Each end of a drone's landing skid needs a soft, non-slip end piece.

- Skid: round tube, 10 mm outside, 8 mm inside, open at the end
- The joint at the skid's middle has a radius of 7.3 mm and must not touch the floor at rest
- Hard landing: 150 N on each end
- The skid is 285 mm long, and the packed aircraft must fit a case 320 mm wide
- It must stay on in grass, yet a user can replace it by hand
- Sun, rain and grit
- 12,000 a year

EPDM stands up to sun and rain, and it stretches enough to need no fastener. The bore is 9.4 mm, so it grips the 10 mm tube with 0.6 mm of stretch over 18.5 mm of length. A slight flare at the mouth helps it start.

The floor contact is a band 6 mm wide with a radius of 9.2 mm. That holds the skid's middle joint 9.2 - 7.3 = 1.9 mm clear at rest. On either side of the band the wall thins to 1.7 mm, and two smaller ribs of 7.7 mm radius follow.

A closed end 2 mm thick covers the sawn edge of the tube. Two feet bring the skid to 289 mm, inside the 320 mm case.

The body is round, so it works at any angle on the tube. The mould parts along its axis, which frees the ribs, and a core forms the bore.

CAD program (OpenSCAD, mm):

```openscad
// Foot.

$fn = 96;

FOOT_END = 2;
FOOT_BORE = 9.4;
FOOT = [[5.8, 0], [7.7, 2], [7.7, 3.5], [6.4, 3.5], [6.4, 7.5], [9.2, 7.5], [9.2, 13.5], [6.4, 13.5], [6.4, 17.5], [7.7, 17.5], [7.7, 19], [6.2, 20.5]];  // radius, length

last = len(FOOT) - 1;
length = FOOT[last][1];
fillet = 0.5;
chamfer = 0.5;
eps = 0.01;

// The end cones run on past both ends, so that trimming leaves their rims sharp
module outline() {
    low = 2 * FOOT[0] - FOOT[1];
    high = 2 * FOOT[last] - FOOT[last - 1];
    intersection() {
        offset(r = fillet) offset(r = -2 * fillet) offset(delta = fillet)
            polygon(concat([[-2, low[1]], low], FOOT, [high, [-2, high[1]]]));
        square([10, length]);
    }
}

module bore() {
    r = FOOT_BORE / 2;
    polygon([
        [-eps, FOOT_END],
        [r, FOOT_END],
        [r, length - chamfer],
        [r + chamfer + eps, length + eps],
        [-eps, length + eps]
    ]);
}

rotate_extrude()
    difference() {
        outline();
        bore();
    }
```
